On a plastering machine, a 16 mm rod with a roller at its tip feels for the ceiling, and this holder joins it to the swinging lever and lets its length be set. Distances count forwards from the lever's pivot: the lever's flat side supports the holder as far as 60 mm, the roller is at 449 mm, a 6 mm locking screw crosses the rod upright at 100 mm, and the rod's inner end lies at 60 mm, or at 35 mm when set short. A 16 mm crank pin stands in line with the rod, 16 mm behind the pivot. The ceiling may press the roller with 50 N, mortar drips on the arm, and 600 holders are needed yearly.

A plain tube round the rod does the whole job. Stainless tube of 20 mm with a 1.8 mm wall has a 16.4 mm bore, so the rod slides with 0.4 mm of play even when it is dirty.

The tube runs from 150 to 2 mm in front of the pivot. It holds the rod over 90 mm at its longer setting, and its rear end stays 10 mm clear of the crank pin.

With 50 N at the roller, the rod presses on the tube's mouth with 50 × 389 / 90 = 216 N. Where the lever's support ends, that makes 19 N m and 45 MPa. At the 6.2 mm cross hole, which weakens the top and bottom, 11 N m gives about the same. Both are under half the yield stress.

Each piece is sawn, drilled through once, then welded to the lever and passivated.

The model, in build123d:

```python
"""Arm sleeve."""

from functools import cache
from build123d import *

SLEEVE_D, SLEEVE_WALL, SLEEVE_Y = 20, 1.8, (-150, -2)
ARM_HOLE = 6.2
RING_Y = -100
X, Y, Z = Vector(1, 0, 0), Vector(0, 1, 0), Vector(0, 0, 1)


def disc(d, at=(0, 0)):
    return Face(Wire.make_circle(d / 2, Plane(origin=(*at, 0))))


def pad(axis, start, end, *sketches, mode=Mode.ADD):
    """Extrudes sketches along an axis. They are drawn in (y, z) for "x", (x, z) for "y" and (x, y) for "z"."""
    plane, way = {"x": (Plane.YZ.offset(start), X), "y": (Plane.XZ.offset(-start), Y), "z": (Plane.XY.offset(start), Z)}[axis]
    extrude([plane.location * s for s in sketches], end - start, dir=way, mode=mode)


def cut(axis, start, end, *sketches):
    pad(axis, start, end, *sketches, mode=Mode.SUBTRACT)


@cache
def make_arm_sleeve():
    with BuildPart() as tube:
        pad("y", *SLEEVE_Y, disc(SLEEVE_D))
        cut("y", *SLEEVE_Y, disc(SLEEVE_D - 2 * SLEEVE_WALL))
        cut("z", -SLEEVE_D, SLEEVE_D, disc(ARM_HOLE, (0, RING_Y)))
    return tube.part


result = make_arm_sleeve()
```
